Design the right-handed propeller of a ducted thruster that gives 170 N in sea water at 3,000 rpm and must also run backwards; the motor supplies 2.2 N m, 2.8 at most, and we need 90 a year. All heights are from the axis of a 4 mm cross pin, 24 mm long, through the 12 mm shaft: the duct's fixed centre, 53 mm across, ends 6 mm behind it, the shaft steps down to an M8 thread 29 mm ahead, and the thread ends 52 mm ahead, with a washer and lock nut to fit on it. The duct's bore is 122 mm.

Twisted blades at 90 a year don't repay a mould, so I sinter them in PA12, which doesn't corrode.

The hub starts at 52 mm across, to follow the duct's centre, 1.5 mm away, and tapers forwards. Four blades reach 119 mm, which leaves 1.5 mm at the tips for run-out and swelling. Their pitch is 110 mm, or 5.5 m/s at 3,000 rpm; the jet for 170 N is about 4.2 m/s, so there is room for slip. Elliptical sections suit both directions.

Near the root the blade is about 38 × 5 mm. A quarter of the thrust, 19 mm out, bends it to 42.5 × 19 / 93 = 9 MPa.

The pin drives in a slot 4.3 mm wide. At peak torque each end presses with 2,800 / (2 × 9.1) = 154 N on 5.8 mm of flat wall, which the round pin first touches only along a line. Even if the nylon bears no more than its tensile strength, 48 MPa, a strip 154 / (5.8 × 48) = 0.6 mm wide carries that, and the pin beds in by only 0.02 mm. The shaft's step and the nut hold 10 mm of hub between them.

The model, in CadQuery:

```python
"""Right propeller; z points ahead along the shaft, and the cross pin's axis lies at z = 21."""

import math
import cadquery as cq

CLEAR = {3: 3.4, 4: 4.5, 5: 5.5, 6: 6.6, 8: 9, 10: 11, 12: 13.5}
DUCT_THROAT_R = 61
SHAFT_D = 12
PIN_D = 4
PIN_L = 24
PIN_Z = 21
PROP_SEAT_Z = 50
PROP_Z, PROP_END_Z, PROP_ROOT_R, PROP_TIP_GAP, PROP_BLADES, PROP_PITCH, BLADE_Z = 16.5, 60, 26, 1.5, 4, 110, 39
BLADE_SECTIONS = ((10, 24, 7), (28, 38, 5), (45, 47, 3.5), (61, 50, 2.5))  # radius, chord, thickness


def half_section(*corners):
    """The outline of a turned piece, as (radius, z) corners; a corner's third number rounds it."""
    points = [corner[:2] for corner in corners]
    sketch = cq.Sketch().polygon(points + points[:1])
    for u, v, size in (corner for corner in corners if len(corner) == 3):
        sketch = sketch.vertices(cq.selectors.NearestToPointSelector((u, v, 0))).fillet(size).reset()
    return sketch


hand = 1

sections = [
    cq.Workplane("YZ", origin=(radius, 0, BLADE_Z))
    .ellipse(chord / 2, thickness / 2, rotation_angle=hand * math.degrees(math.atan(PROP_PITCH / (2 * math.pi * radius))))
    .val()
    for radius, chord, thickness in BLADE_SECTIONS
]
tip = cq.Workplane("XY").circle(DUCT_THROAT_R - PROP_TIP_GAP).extrude(PROP_END_Z).rotate((0, 0, 0), (0, 0, 1), 180)
blade = cq.Workplane(obj=cq.Solid.makeLoft(sections)).intersect(tip)

propeller = (
    cq.Workplane("XZ")
    .placeSketch(half_section((0, PROP_Z), (PROP_ROOT_R, PROP_Z), (PROP_ROOT_R - 5, BLADE_Z + 5, 60), (10, PROP_END_Z), (0, PROP_END_Z)))
    .revolve(360, (0, 0, 0), (0, 1, 0))
)
for i in range(PROP_BLADES):
    propeller = propeller.union(blade.rotate((0, 0, 0), (0, 0, 1), 45 + i * 360 / PROP_BLADES))

pin_slot = cq.Workplane("XY", origin=(0, 0, PROP_Z)).box(
    PIN_L + 1, PIN_D + 0.3, PIN_Z - PROP_Z + PIN_D / 2 + 0.5, centered=(True, True, False)
)
propeller = (
    propeller.faces("<Z")
    .workplane(origin=(0, 0, PROP_Z))
    .cboreHole(CLEAR[8], SHAFT_D + 0.3, PROP_SEAT_Z - PROP_Z)
    .cut(pin_slot)  # takes the drive pin
)

result = propeller
```
